- Takes the motor's drive and turns a toy quadcopter's propeller with it; 400,000 a year.
- Datum: upper face of the rotor shaft's collar, on the axis; heights in mm.
- Shaft: 2.5 across, knurled, ending at 10.7. A screw in its end clamps propeller and gear down on the collar.
- Propeller: its socket, 5.5 across with two flats 4.4 apart at the mouth and drafted 1°, reaches from 6.4 to 10.9, where its floor rests on the gear.
- Pinion: acetal, 7 teeth, module 0.4, 20°, profile shift +0.6, tip 3.9, on centres of 9.8; face from −0.3 to 2.9.
- Room: a guard 18.3 across inside; fixed floor at −0.8.
- Loads: 7 mN m at 5,800 rpm, 10 mN m at peak.

The centres fix the wheel: 2 × 9.8 / 0.4 − 7 = 42 teeth, a ratio of 6. A profile shift of −0.6 answers the pinion's, and the tip is 17.2 mm, clear of the guard. At peak the teeth carry 10 / 8.4 = 1.2 N, so a 2.2 mm face is ample. The wheel is thinned to a 1 mm web inside its toothed rim, which saves mass and keeps the moulding even.

The hub rises to 10.9 mm, 0.2 mm above the shaft's end, so the screw presses on propeller and gear and not on the shaft. Its driving end starts 5.4 mm across with flats 4.3 mm apart, and narrows upward by 1° a side. The shoulder below stops 0.3 mm short of the propeller, which therefore seats only on the hub's top.

It is injection moulded in PA6, which wears well against acetal. The 2.47 mm bore presses onto the knurl.

CAD program (CadQuery, mm):

```python
"""Main gear. The brief's datum, the upper face of the shaft's collar, lies at Z = 28.6."""

import math
import cadquery as cq

DRAFT = 1  # degrees
LEAD_IN = 0.3  # chamfer at the mouth of a seat
MODULE, PRESSURE_ANGLE = 0.4, 20
GEAR_TEETH = 42
SHIFT, DEDENDUM = 0.6, 1.4  # the pinion is shifted out and the wheel in
GEAR_BACKLASH = 0.07
GEAR_D, GEAR_FACE, GEAR_WEB, GEAR_RIM_BORE = 17.2, 2.2, 1, 13.4
GEAR_HUB_D, GEAR_FLATS, GEAR_BORE = 5.4, 4.3, 2.47  # the bore goes on a knurl of the shaft
TRAY_TOP = 27.8
SHAFT_TOP = 39.3
BUSH_PROUD = 0.2
SHAFT_COLLAR_T = 0.6
SHAFT_COLLAR_Z = TRAY_TOP + BUSH_PROUD
GEAR_Z = SHAFT_COLLAR_Z + SHAFT_COLLAR_T
GEAR_HUB_TOP = SHAFT_TOP + 0.2  # the screw clamps propeller and gear on the shaft's collar
PROP_Z = 35


def tan(degrees):
    return math.tan(math.radians(degrees))


def turned(*points):
    """A solid of revolution about the Z axis from (radius, z) points."""
    return cq.Workplane("XZ").polyline(points).close().revolve(360, (0, 0), (0, 1))


def toothed(z, teeth, shift, tip_d, backlash):
    """An involute spur outline at height z, with a tooth on +X."""
    pitch_r, pressure = MODULE * teeth / 2, math.radians(PRESSURE_ANGLE)
    base_r, root_r = pitch_r * math.cos(pressure), pitch_r - MODULE * (DEDENDUM - shift)
    thickness = MODULE * (math.pi / 2 + 2 * shift * math.tan(pressure)) - backlash
    start_r = max(base_r, root_r)

    def polar(r, angle):
        return r * math.cos(angle), r * math.sin(angle)

    def flank_angle(r, side, tooth):
        roll = math.acos(min(base_r / r, 1))
        half = thickness / (2 * pitch_r) + math.tan(pressure) - pressure - math.tan(roll) + roll
        return 2 * math.pi * tooth / teeth + side * half

    radii = [start_r + (tip_d / 2 - start_r) * share for share in (0, 0.15, 0.4, 0.7, 1)]
    outline = cq.Workplane("XY", origin=(0, 0, z)).moveTo(*polar(start_r, flank_angle(start_r, -1, 0)))
    for tooth in range(teeth):
        rise, fall = ([polar(r, flank_angle(r, side, tooth)) for r in radii] for side in (-1, 1))
        end, following = flank_angle(start_r, 1, tooth), flank_angle(start_r, -1, tooth + 1)
        outline = (
            outline.spline(rise[1:], includeCurrent=True)
            .threePointArc(polar(tip_d / 2, 2 * math.pi * tooth / teeth), fall[-1])
            .spline(fall[-2::-1], includeCurrent=True)
            .lineTo(*polar(root_r, end))
            .lineTo(*polar(root_r, following))
            .lineTo(*polar(start_r, following))
        )
    return outline.close()


def flatted(z, d, flats):
    """A circle with two flats, at height z."""
    r, y = d / 2, flats / 2
    x = math.sqrt(r**2 - y**2)
    return (
        cq.Workplane("XY", origin=(0, 0, z))
        .moveTo(x, -y)
        .threePointArc((r, 0), (x, y))
        .lineTo(-x, y)
        .threePointArc((-r, 0), (-x, -y))
        .close()
    )


shoulder = PROP_Z - 0.3
gear_top = GEAR_Z + GEAR_FACE
hub_r = GEAR_HUB_D / 2 + 0.1
recess_r, recess_depth = GEAR_RIM_BORE / 2, GEAR_FACE - GEAR_WEB

recess = turned(
    (0, GEAR_Z),
    (recess_r, GEAR_Z),
    (recess_r - recess_depth * tan(5), GEAR_Z + recess_depth),
    (0, GEAR_Z + recess_depth),
)
hub = turned(
    (0, GEAR_Z),
    (hub_r - GEAR_FACE * tan(DRAFT), GEAR_Z),
    (hub_r, gear_top),
    (hub_r - (shoulder - gear_top) * tan(DRAFT), shoulder),
    (0, shoulder),
)
# two flats drive the propeller
drive = flatted(shoulder, GEAR_HUB_D, GEAR_FLATS).extrude(GEAR_HUB_TOP - shoulder, taper=DRAFT)
bore = turned(
    (0, GEAR_Z),
    (GEAR_BORE / 2 + LEAD_IN, GEAR_Z),
    (GEAR_BORE / 2, GEAR_Z + LEAD_IN),
    (GEAR_BORE / 2, GEAR_HUB_TOP),
    (0, GEAR_HUB_TOP),
)

result = (
    toothed(GEAR_Z, GEAR_TEETH, -SHIFT, GEAR_D, GEAR_BACKLASH)
    .extrude(GEAR_FACE)
    .cut(recess)
    .union(hub)
    .union(drive)
    .cut(bore)
)
```
